A safety frame hangs under a lift table's deck at its four corners and must rise when it touches a foot. Design the part that carries and guides one corner; 1600 a year.

Datum is the deck's underside, flat 4 mm steel, to which the part may be welded. The frame's corner has a 3 mm plate with an 11.5 mm hole. At rest, that plate's underside is 78 mm below the datum. It must be able to rise 25 mm and then stop dead. One corner may rise alone, so the plate tilts a little.

A coil spring, 19 mm outside and 16.6 mm inside, stands on the plate and pushes it down. At rest it must be 50 mm long. Weight and spring together load the part with about 17 N; at the upper stop, expect 150 N. The frame has to come off for repair.

Guide, spring seat and both stops lie on one axis, so one stepped turning does everything. It is S235, because it is welded to the deck, and powder coated with it. A cap must keep the powder off the thread, or the nut will jam.

From the bottom up: an M8 thread takes a nut and washer, and the washer is the lower stop. A 10 mm neck, 28 mm long, follows. The 3 mm plate slides on it for exactly 25 mm, and its 11.5 mm hole leaves room to tilt. Then comes a length of 15 mm diameter; its shoulder is the upper stop, and it keeps the spring straight with 0.8 mm clearance. The last step, to 20 mm, seats the spring 50 mm above the resting plate and gives a broad end to weld.

The nut tightens the washer against the neck's end, not against the plate, so the frame stays free. A short relief, 6 mm in diameter, lets the thread run out before that shoulder.

The part in FreeCAD (millimetres):

```python
"""Hanger. The frame slides on its neck, between the nut's washer and the first shoulder; the second seats the spring.

z counts up from the resting plate's underside; the deck's underside is at z = 78."""

import FreeCAD as App
import Part
from FreeCAD import Vector

SHEET = 3
DECK_T = 4
TRIP_DROP = 118
TRIP_TRAVEL = 25
GUSSET_Z = 36
HANGER_D = 20
HANGER_GUIDE = 15
HANGER_NECK = 10
HANGER_THREAD_L = 14
HANGER_L = TRIP_DROP - GUSSET_Z - DECK_T
SPRING_L = 50
SPRING_SEAT = SHEET + SPRING_L


def turned(*profile):
    """A solid of revolution from its (diameter, z) corners."""
    points = [Vector(d / 2, 0, z) for d, z in profile]
    face = Part.Face(Part.makePolygon(points + points[:1]))
    return face.revolve(Vector(0, 0, 0), Vector(0, 0, 1), 360)


def ring(outside, bore, length, start=0):
    base = Vector(0, 0, start)
    return Part.makeCylinder(outside / 2, length, base).cut(Part.makeCylinder(bore / 2, length, base))


HANGER_PROFILE = [(6, -HANGER_THREAD_L), (8, 1 - HANGER_THREAD_L), (8, 0), (HANGER_NECK, 0), (HANGER_NECK, SHEET + TRIP_TRAVEL),
                  (HANGER_GUIDE, SHEET + TRIP_TRAVEL), (HANGER_GUIDE, SPRING_SEAT), (HANGER_D, SPRING_SEAT)]
HANGER_RELIEF = (6, -2, 0)

root, start, end = HANGER_RELIEF
result = (
    turned((0, -HANGER_THREAD_L), *HANGER_PROFILE, (HANGER_D, HANGER_L), (0, HANGER_L))
    .cut(ring(HANGER_NECK, root, end - start, start=start))
    .removeSplitter()
)
Part.show(result)
```
